Design a cover for the middle of a vehicle's handlebar, where the bar crosses its mounting plate in front of the driver.

From the steering axis and the plate's top face, with y pointing away from the driver:
- Bar: 22 mm in diameter, lying on the plate, straight across at y = −72.
- Display housing: starts at y = −50, 120 mm wide and 32 mm high there. Its sides lean in by 1.5°. The cover should carry on its lines.
- Plate: 8 mm thick, ends at y = −104. Two 4.2 × 32 mm tapping screws come up through it at x = ±45, y = −92.
- No screw may show from above.
- It turns with the bar, gets knocked by hands and knees, and sits in sun and rain.
- 200 a year.

The visible face must match the housing beside it and the screws must hide underneath. That asks for a shell with bosses inside, which injection moulding makes in one piece. At 200 a year the tool has to be simple, so every feature opens downward and no slide is needed.

The shell is ASA, 3 mm thick, 120 mm wide, 53 mm long and 32 mm high. It leaves 1 mm to the housing, so the two never rub. Sides lean by 1.5° to release, and the top edge is rounded at 4.5 mm for hands. The housing leans by the same 1.5°. At 3° the cover would release more easily, but at the top it would be 0.8 mm narrower on each side and break the line.

A notch through both side walls straddles the bar with about 1 mm of play. It narrows upward, so it leaves the tool with the rest.

Two cored bosses hang 14 mm from the roof. The screws reach 24 mm above the plate and bite 9 mm into them. The bosses stand clear of the outer wall, which avoids a thick corner there. At the roof, though, their own walls are 2.65 mm thick, 88% of its 3 mm where about 60% is the usual limit, so on a plain roof sink marks would show on top. The roof therefore has a groove round the foot of each boss, 1 mm deep and 1.5 mm wide, and the core runs 1 mm into the roof as well. The thickest spot at the foot is then 2.9 mm instead of 3.6, less than the roof itself.

CAD program (CadQuery, mm):

```python
"""Bar pad."""

import cadquery as cq

BAR_D = 22
BAR_Y = -72
CONSOLE_H = 32
CONSOLE_TAIL = -50
PAD_TAIL = -104
TAIL_W = 120
SHELL_T = 3
SHELL_BOSS_H = 14
BOSS_GROOVE = 1  # depth in the roof
PAD_SCREWS = [(-45, -92), (45, -92)]


def pad(wide, long, y, high, angle, corner, radius, wall=0):
    """A drafted block with a rounded top edge; with a wall, its hollow."""
    plan = cq.Sketch().rect(wide - 2 * wall, long - 2 * wall).vertices().fillet(corner - wall)
    return (
        cq.Workplane("XY", origin=(0, y, 0))
        .placeSketch(plan)
        .extrude(high - wall, taper=angle)
        .faces(">Z")
        .edges()
        .fillet(radius - wall)
    )


def cones(places, bottom, top, height):
    """Upright cones that end at the floor of the groove in the roof."""
    cone = cq.Solid.makeCone(bottom, top, height, cq.Vector(0, 0, -height), cq.Vector(0, 0, 1))
    return (
        cq.Workplane("XY", origin=(0, 0, CONSOLE_H - SHELL_T + BOSS_GROOVE))
        .pushPoints(places)
        .eachpoint(lambda loc: cone.moved(loc), True)
    )


def screw_bosses(shell, places):
    """Cored bosses for tapping screws, under the roof of the shell; groove and core thin the roof at each foot against sink marks."""
    return (
        shell.cut(cones(places, 5.8, 5.7, BOSS_GROOVE))
        .union(cones(places, 4, 4.2, SHELL_BOSS_H + BOSS_GROOVE))
        .cut(cones(places, 1.7, 1.55, SHELL_BOSS_H + BOSS_GROOVE))
    )


def bar_pad_body(wall=0):
    front = CONSOLE_TAIL - 1
    return pad(TAIL_W, front - PAD_TAIL, (front + PAD_TAIL) / 2, CONSOLE_H, 1.5, 7, 4.5, wall)


clear = BAR_D / 2 + 1
notch = (
    cq.Workplane("YZ")
    .polyline(
        [
            (BAR_Y - clear - 1, -1),
            (BAR_Y + clear + 1, -1),
            (BAR_Y + clear - 0.5, BAR_D + 1),
            (BAR_Y - clear + 0.5, BAR_D + 1),
        ]
    )
    .close()
    .extrude(TAIL_W, both=True)
    .faces(">Z")
    .edges("|X")
    .fillet(10)
)
cover = bar_pad_body().cut(bar_pad_body(SHELL_T)).cut(notch)

result = screw_bosses(cover, PAD_SCREWS)
```
